Where one robot link rolls on the next, a flange must pass up to 110 N m of torque and 90 N m of bending from a gear to a hollow link, which can be fastened and freed only from outside; 2,000 are needed a year. Measured outward from the drive's mounting face, the flange carries the 90 mm bore of the main bearing from 4 to 12 mm with a 0.2 mm shim on top, a seal on 95 mm diameter up to 15.5 mm in a fixed ring that rises to 16.5 mm between 97 and 108 mm diameter, and inside it a floating 37 mm bearing from 8 to 15 mm and a bonded 20 mm centre tube. The gear hangs below on twelve M4 screws on a 75 mm circle, which can be tightened only from the output side after meshing and draw a clamp ring with a 64 mm pilot against the bearing, and up to 23 mm high other screw heads stand outside a 110 mm circle.

The link has to be centred without play by screws that come from outside. A plain spigot with radial screws would keep its clearance, so I make the output a short taper, 30 degrees to its axis. It runs from 108 mm diameter at 23.5 mm to 97 mm at 33 mm. Six M6 screws stand square to it and pull the link onto taper and end face together. At 8 kN each they hold 6 x 8,000 x 0.12 x 0.051 = 294 N m by friction, against 110. A 3 mm dowel hole in the face sets the angle.

The screws engage only 9 mm of aluminium, which is why I choose 7075. The part is turned, then drilled and tapped. Left bare, its 95 mm neck is too soft for the seal's lip, which would wear a groove into it. So I have the neck hard anodised, about 0.03 mm thick, with all else masked, since the bearing seats, the clamp ring's pilot, the taper and the end face must keep their size. Half the layer grows outward, so the neck is first turned 0.03 mm under its 95 mm diameter. The layer comes out rough, so the neck is polished afterwards to spare the lip.

The gear's screws sink into twelve 8 mm wells from the output face, so they go in last. A dish 62 mm wide and 13 mm deep takes out weight and lets the wires spread. Under it, 4.5 mm of metal is left over the bearing's pocket, which is 0.5 mm deeper than the bearing so that it can float.

The part in build123d (millimetres):

```python
"""Roll output flange."""

import math
from types import SimpleNamespace
from build123d import *

PLAY = 0.5
SLIP = 0.05
FIT = 0.02
TIGHT = 0.006
SNUG = 0.004  # clearance a side round the floating bearing
NIP = 0.04  # each ring of a main bearing is measured, and its shim chosen so that it stands so far proud; the screws draw the clamp rings down on it
WEB = 5
DRIVE_SIZES = dict(
    prefix=("", "Wrist "), gear=("25", "17"), wrist=(False, True), roll=(False, False), last=(False, False), longer=(0, 0), taller=(0, 0),
    rim_r=(62.5, 46), spigot_r=(54, 39), race_out=(53, 38), race_in=(45, 30), neck_r=(47.5, 32.5), seal_r=(50.5, 35.5), chamber_r=(44, 31),
    top=(30, 20), dish=(20, 14), dish_r=(31, 30.5), seal_top=(16.5, 15), race_top=(12, 11), race_foot=(4, 3), recess_r=(32, 22.5),
    main_bearing=(("CRBS 908 V, 90 x 106 x 8", 135), ("CRBS 608 V, 60 x 76 x 8", 90)),
    spline_r=(42.5, 30), spline_top=(1, 0.5), spline_foot=(-7, -5.5), cup_r=(31, 21.5), cup_boss=(2.5, 1.8), plate=(5.5, 4), shaft_seal=((16, 4), (10.5, 3)),
    sensor_top=(-19, -13), sensor_foot=(-27, -19), sensor_step=(1.5, 1), hub_r=(25, 17), hub_bore=(15, 9.5), diaphragm_r=(23, 15.5),
    spoke=(14, 9), waist=(11, 7), waist_end=(37.5, 26), diamond=(4.5, 3), diamond_r=(33, 23), gauge_r=(29.5, 19.75),
    sensor_board_r=(38, 26), tab=(12, 11.5),
    shaft_r=(12.5, 7.5), shrink=(0.022, 0.017), shaft_bore=(10.75, 6.4), drift_r=(11.5, 6.8), shaft_end=(-45, -31), collar_r=(21, 14),
    front=(8, 5.2), front_bearing=((18.5, 7), (12, 5)), rear_bearing=((21, 7), (13.5, 4)),
    motor_flange=(-33, -24), stator_top=(-31.5, -22), stator_foot=(-53.5, -36), winding=(4.5, 3), motor_back=(-59.5, -41),
    rotor_bore=(18, 11.5), tail_r=(15, 10), tail_end=(-74, -52.5), tube_bearing_r=(13.5, 9), tube_r=(10, 6), tube_bore=(8.5, 5),
    brake_r=(26, 18), brake_foot=(-71, -49.5), brake_case_r=(35, 29), brake_rating=((4, 0.9), (3, 0.4)), lead_r=(30.5, 21), lead_hole=(7, 5.5),
    motor_track=((18, 22), (13.5, 17)), board=(-78, -55.5), board_r=(40, 30), tie=((25, -20), (20.5, -25)), bus=(29.5, 22), pegs=((0, 7.7, 3), (4.2, 7.5, 1.7)),
    mount=((12, 58.5, 15), (8, 42.5, 22.5)), mount_screw=((4, 25), (3, 20)),
    keep=((2, 58.5, 90), (2, 42.5, 90)), keep_screw=((3, 8), (3, 8)),
    spline=((12, 37.5, 15), (8, 27, 22.5)), spline_screw=((4, 25), (3, 18)),
    cup=((8, 20.5, 22.5), (6, 13.7, 30)), cup_screw=((4, 16), (3, 12)),
    stack=((12, 49.5, 15), (8, 34.5, 22.5)), stack_screw=((4, 20), (3, 16)),
    wave=((3, 17.5, 0), (3, 11.3, 0)), wave_screw=((3, 8), (2, 6)),
    brake=((3, 30.5, 30), (3, 21.5, 30)), brake_screw=((3, 16), (2.5, 12)),
    post=((3, 30.5, 0), (3, 26, 0)), post_screw=((3, 5), (2.5, 5)),
    output=((12, 37.5, 0), (8, 35.5, 22.5)), output_screw=((4, 12), (3, 8)),
    dowel=((3, 8), (2, 6)), output_dowel=((1, 50.5, 0), (1, 35.5, 0)), mount_dowel=((1, 58.5, 0), (1, 42.5, 0)),
)
LARGE, SMALL = (SimpleNamespace(own={}, **{name: sizes[k] for name, sizes in DRIVE_SIZES.items()}) for k in (0, 1))


def variant(s, prefix, own, **sizes):
    """A drive that differs from another in those sizes, and so has those pieces of its own."""
    return SimpleNamespace(**vars(s) | sizes | dict(own=s.own | dict.fromkeys(own, prefix)))


ROLL = variant(LARGE, "Roll ", ["Output flange", "Stop screw"], roll=True, top=33, output_dowel=(1, 45, 15))
TAPER = 30
LINK_SCREWS = 6
LINK_SCREW = (6, 16)
LINK_GRIP = 7
STOP_SPACER = 4
CLAMP_RING = 3
SHIM = 0.2
TIE_SCREW_AT = 22
TIE_SHEET = 1.2
THREADS = {2: (0.4, 2.4, 3.8, 1.5), 2.5: (0.45, 2.9, 4.5, 2), 3: (0.5, 3.4, 5.5, 2.5), 4: (0.7, 4.5, 7, 3), 5: (0.8, 5.5, 8.5, 4), 6: (1, 6.6, 10, 5), 8: (1.25, 9, 13, 6)}
FLIP = Rot(180, 0, 0)


def half(*points):
    """Half the section of a turned shape, from corners (radius, z) or (radius, z, chamfer)."""
    corners = []
    for before, corner, after in zip(points[-1:] + points[:-1], points, points[1:] + points[:1]):
        here = Vector(corner[0], 0, corner[1])
        corners += [here + (Vector(p[0], 0, p[1]) - here).normalized() * corner[2] for p in (before, after)] if corner[2:] else [here]
    return Face(Wire.make_polygon(corners))


def circle(pattern, z, at=Location(), under=False):
    """The places of a bolt circle on the face at z, each with its z out of the work."""
    count, radius, first = pattern
    return [at * Rot(0, 0, first + 360 * k / count) * Pos(radius, 0, z) * (FLIP if under else Location()) for k in range(count)]


def taper_r(s, z):
    """The radius of a roll joint's taper at that height."""
    return s.spigot_r - (z - sleeve_depth(s)) * math.tan(math.radians(TAPER))


def on_taper(s, out=0, at=Location()):
    """The places of the link screws, that far out from the taper, each with its z square to it."""
    z = (sleeve_depth(s) + s.top) / 2
    return [place * Rot(0, 90 - TAPER, 90) * Pos(0, 0, out) for place in circle((LINK_SCREWS, taper_r(s, z), 0), z, at)]


def cut(places, section):
    """Takes a turned shape out of the part being built, at each place."""
    tool = Solid.revolve(section, 360, Axis.Z)
    add([tool.moved(place) for place in places], mode=Mode.SUBTRACT)


def drill(places, d, depth, blind=False, above=0):
    cut(places, half((0, above), (d / 2, above), (d / 2, -depth), (0, -depth - 0.3 * d * blind)))


def clear(places, size, depth):
    drill(places, THREADS[size][1], depth)


def tap(places, size, engaged):
    """Blind threads: the tap goes two pitches past the screw, and the drill two more."""
    pitch = THREADS[size][0]
    core, depth = (size - pitch) / 2, engaged + 2 * pitch
    cut(places, half((0, 0), (size / 2, 0), (size / 2, -depth), (core, -depth), (core, -depth - 2 * pitch), (0, -depth - 2 * pitch - 0.6 * core)))


def sleeve_depth(s):
    """Room for the drive screws' heads; in a roll joint the stop screws lie over them."""
    return s.race_top + CLAMP_RING + s.mount_screw[0] + (STOP_SPACER + PLAY if s.roll else 1)


s = ROLL

pocket, floor, foot, under = s.front_bearing[0] + SNUG, s.front + s.front_bearing[1] + PLAY, s.race_foot + NIP, s.seal_top + PLAY
shoulder, spigot, tube = s.race_top + SHIM, s.spigot_r - SLIP, s.tube_r + TIGHT + FIT
nose = [(s.spigot_r, under, 0.3), (s.spigot_r, sleeve_depth(s)), (taper_r(s, s.top), s.top, 0.4)] if s.roll else [(spigot, under, 0.3), (spigot, s.top, 0.6)]
# The neck is hard anodised for the seal's lip, with all else masked, and is drawn at its finished size
with BuildPart() as part:
    revolve(half((s.recess_r, foot, 0.4), (s.race_in + TIGHT, foot, 0.5), (s.race_in + TIGHT, shoulder), (s.neck_r, shoulder, 0.4), (s.neck_r, under), *nose,
                 (s.dish_r, s.top, 0.5), (s.dish_r, s.dish, 0.5), (s.tube_r + 1.6, s.dish), (s.tube_r + 1.6, s.dish - 1),
                 (tube, s.dish - 1, 0.3), (tube, floor), (pocket, floor), (pocket, s.front, 0.5), (s.recess_r, s.front)), Axis.Z)
    clear(circle(s.spline, s.dish), s.spline_screw[0], s.dish - s.race_foot)
    if not s.wrist:
        drill(circle(s.spline, s.top), 2 * s.spline_screw[0], s.top - s.dish)
    if s.roll:
        tap(on_taper(s), LINK_SCREW[0], LINK_SCREW[1] - LINK_GRIP)
        drill(circle(s.output_dowel, s.top), s.dowel[0], s.dowel[1] / 2 + 1, blind=True)
    else:
        tap([Pos(TIE_SCREW_AT, 0, s.dish)], 3, 6 - TIE_SHEET)
        drill(circle(s.output_dowel, s.top), s.dowel[0], s.top - under)
        if s.wrist:
            drill(circle(s.output, s.top), s.output_screw[0], s.top - under)
        else:
            tap(circle(s.output, s.top), s.output_screw[0], s.output_screw[1] - WEB)

result = part.part
```
